The sensor head of a survey arm rolls ±90° on its neck. Its roll gear and motor lie bare between neck and head; cover them, and lead the cable trunk past. Two a year.

Use the roll axis as datum, with x forward from the wrist's centre, y left and z up. The neck's flange, 48 mm across, ends at x = 83 and doesn't turn with the head. Gear and flange, up to 57 mm across, fill x = 87 to 135, followed by a 52 mm motor. An encoder reader on the gear stands out to x = 84; its 2 mm lead leaves it 30° to the left of straight down, and must reach the bulkhead too. The head's bulkhead starts at x = 149; it is 62 mm wide and runs from z = −30 to 34, and from x = 166.5 on it reaches down to z = −48. Sheet metal begins at x = 168.

The trunk is 8 mm thick. It slides in an eye on the neck at x = 73, 38 mm off the axis. With the roll at zero it lies 22° to the left of straight down. It must be held on the cover far enough forward to take the twist, then enter the bulkhead below z = −21, between y = −12 and 21.

A round gear meets a square bulkhead, so the cover is a tube that ends in a rectangular collar. Printing in PA12 powder makes both in one piece, and it is then painted.

The tube is 64 mm outside and 59 mm inside, 1 mm clear of the gear's flange all round. It starts at x = 86, leaving 3 mm to the neck's flange, which stands still while the head turns. That 1 mm is too little for the encoder's 2 mm lead, and outside the winding trunk would chafe it. So the bore has a groove for the lead, 3 mm wide and 1.3 mm deep, from x = 124 forward and 30° left of straight down; 1.2 mm of wall stays. Behind the groove the gear is only 54 mm across, which leaves the lead 2.5 mm. The collar goes over the bulkhead's sides and ends at x = 166, 0.5 mm short of the bulkhead's deeper part. It is 62.6 mm wide inside: at the bulkhead's own 62 mm, a print that comes out 0.3 mm small wouldn't go on. Four M3 screws hold it from the sides, their heads sunk 1.5 mm.

The trunk snaps into a saddle at x = 138, 41 mm off the axis and 22° left of straight down. That leaves about 55 mm of free trunk from the neck's eye, over which it winds a quarter turn either way. Winding draws some 30 mm more through the eye, and the saddle's 8.1 mm bore doesn't grip the trunk, so a cable tie is pulled tight round it at each end of the saddle; without them the pull would reach its plug in the head. The collar's underside is cut away 33 mm wide, so the motor's lead can go in; the trunk passes beneath it.

A shallow groove round the collar, two scallops and a 2 mm hole complete it.

The model, in FreeCAD:

```python
"""Tip cover. In the head's frame: a tube over the roll gear, and a collar on the bulkhead, under which the cables go in."""

import math
import FreeCAD as App
import Part
from FreeCAD import Vector

O, X = Vector(0, 0, 0), Vector(1, 0, 0)
CLEARANCE = {3: 3.4}  # ISO 273 medium
COUNTERBORE = {3: 6.5}

CORES = (1.27, 1.09, 0.94, 0.81, 1.6)  # over thin ETFE walls: AWG 20, 22, 24 and 26, and a screened pair


def bundle(*counts, braid=0.4):
    """The diameter that these cores take at 75 % fill, to the next half millimetre."""
    return math.ceil(2 * (math.sqrt(sum(n * d * d for n, d in zip(counts, CORES)) / 0.75) + 2 * braid)) / 2


TRUNK = {"cage": bundle(0, 4, 3, 1, 6, braid=1)}


def edges_at(shape, x):
    """The edges whose centres are at this x."""
    return [e for e in shape.Edges if abs(e.CenterOfMass.x - x) < 1e-4]


def oblong(y0, y1, z0, z1, start, end, r=0):
    """A block from start to end along x, with its long edges rounded."""
    block = Part.makeBox(end - start, y1 - y0, z1 - z0, Vector(start, y0, z0))
    return block.makeFillet(r, edges_at(block, (start + end) / 2)) if r else block


def disc(d, start, end, y=0, z=0):
    """A cylinder from start to end along x."""
    return Part.makeCylinder(d / 2, end - start, Vector(start, y, z), X)


def soften(block, start, radius):
    """The block with the edges of its end at start rounded."""
    return block.makeFillet(radius, edges_at(block, start))


TRUNK_SIDE = 22  # degrees round the neck and, with the roll at zero, round the head
SHEET = 2
HEAD_HALF = 33
HEAD_FLOOR = -50
INSIDE = HEAD_HALF - SHEET
COLLAR_PLAY = 0.3  # between the collar and each side of the bulkhead, as a print can come out small
TIP_COVER, COLLAR_LOW = (86, 147, 166), -30  # back, step, front; the bulkhead's underside in the cover
HEAD_WAY = (-12, 21)  # wide enough for the trunk's plug


def collar(w, start, end):
    """The collar's outline, w further in, from start to end."""
    return oblong(-INSIDE - 4.5 + w, INSIDE + 4.5 - w, COLLAR_LOW - 4 + w, 39 - w, start, end, 9 - w)


def saddle(x, y, foot, d):
    """A cable snaps into it: the cable runs along x, and y points away from the cover."""
    block = oblong(y - foot, y + d / 3, -d / 2 - 2, d / 2 + 2, x - 4, x + 4, 0.8)
    return block.cut(disc(d + 0.1, x - 5, x + 5, y))


back, step, front = TIP_COVER

cover = soften(disc(64, back, step), back, 2)
cover = cover.fuse(soften(collar(0, step - 3, front), step - 3, 2.5))
cover = cover.cut(disc(59, back - 1, step + 1))
room = oblong(-INSIDE - COLLAR_PLAY, INSIDE + COLLAR_PLAY, COLLAR_LOW - 0.3, 35, step, front + 1, 2.5)
cover = cover.cut(soften(room, step, 0.3))

cover = cover.cut(oblong(*HEAD_WAY, HEAD_FLOOR, -21, step + 3, front + 1))  # for the roll motor's lead
cover = cover.cut(collar(-1, 160, 160.6).cut(collar(0.5, 159, 161.6)))  # the collar's seam

for side in (-1, 1):
    out = Vector(0, side, 0)
    for z in (-9, 7):
        cover = cover.cut(Part.makeCylinder(CLEARANCE[3] / 2, 4, Vector(153.5, side * INSIDE, z), out))
        cover = cover.cut(Part.makeCylinder(COUNTERBORE[3] / 2, 4, Vector(153.5, side * (INSIDE + 3), z), out))
    # a scallop on each side of a rib
    cover = cover.cut(Part.makeCylinder(4, 16, Vector(back + 7, -34, 4 if side > 0 else -20)))

hole = Part.makeCylinder(1, 4, Vector(138, -33, 0), Vector(0, 1, 0))
cover = cover.cut(hole.rotated(O, X, -40))

# far enough from the neck's eye for the trunk to wind a quarter turn either way
tip_saddle = saddle(138, 41, 10.5, TRUNK["cage"])  # a cable tie round the trunk at each end keeps it from sliding
cover = cover.fuse(tip_saddle.rotated(O, X, TRUNK_SIDE - 90))

# the encoder's lead passes the gear's flange here; cut last, as the saddle's foot reaches into it
lead = oblong(-1.5, 1.5, -30.8, -29, 124, step + 1)
cover = cover.cut(lead.rotated(O, X, 30))

result = cover.removeSplitter()
Part.show(result)
```
